- Needed: 90 a year, three on each rig.
- At the tail of a drill rig, two large reels turn behind an open bay. These bars cross the opening to keep people off the reels.
- They span between two upright posts of 50 mm square tube, its corners rounded by 12, whose facing sides are 1,500 apart. The bars lie flush with the posts' outer faces.
- The reels' rims pass 75 in front of the bars' centre line.
- The top bar also carries the plates of two roller guides, for cable and water hose, centred 430 left and 455 right of the middle and up to 155 below the bar. Each guide can pull with 1 kN, level and square to the bar.
- People grab and lean on the bars; they get knocked and must be easy to replace on site.

These are plain lengths of round tube, 42 × 4, sawn square to 1,500 so that they just fit between the posts, then welded and painted. Round tube has no edges for hands. Mild steel S235 is enough, and a site welder can cut a new one from stock.

The top bar sets the section. Two pulls of 1 kN, each about 320 from a post, give 1,000 × 320 = 320 Nm. The tube's section modulus is 4,150 mm³, so the stress is 77 MPa, a third of the yield. The guides hang below the bar, and their twist adds 19 MPa of shear. The other two bars carry less, but share the size so that there is one piece to saw and stock.

With a radius of 21, the bar leaves at least 54 to the reels' rims. The ends need no shaping, since most of each meets the flat side of a post. At the outer side the post's rounded corner falls away, by 3 at the tube's bore and by 12 at its outer surface, and the weld must fill that gap.

CAD program (build123d, mm):

```python
"""Guard bar."""

from build123d import *

GUARD_HALF = 750
GUARD_D = 42
CUT = Mode.SUBTRACT


def across(axis, start, end):
    """The sketch plane of a feature that runs from start to end along the axis."""
    return {"X": Plane.YZ.offset(start), "Y": Plane.XZ.offset(-end), "Z": Plane.XY.offset(start)}[axis]


def slab(sketch, start, end, axis="Z", mode=Mode.ADD, at=((0, 0),)):
    """Extrudes a sketch, or a pattern of it."""
    plane = across(axis, start, end)
    extrude([plane * Pos(*p) * face for p in at for face in sketch.faces()], amount=end - start, dir=plane.z_dir, mode=mode)


def boss(d, start, end, axis="Z", at=((0, 0),), mode=Mode.ADD):
    with BuildSketch() as sketch:
        Circle(d / 2)
    slab(sketch.sketch, start, end, axis, mode, at)


def holes(d, start, end, axis="Z", at=((0, 0),)):
    boss(d, start, end, axis, at, CUT)


def round_tube(d, wall, start, end, axis="Z"):
    boss(d, start, end, axis)
    holes(d - 2 * wall, start, end, axis)


with BuildPart() as piece:
    round_tube(GUARD_D, 4, -GUARD_HALF, GUARD_HALF)

result = piece.part
```
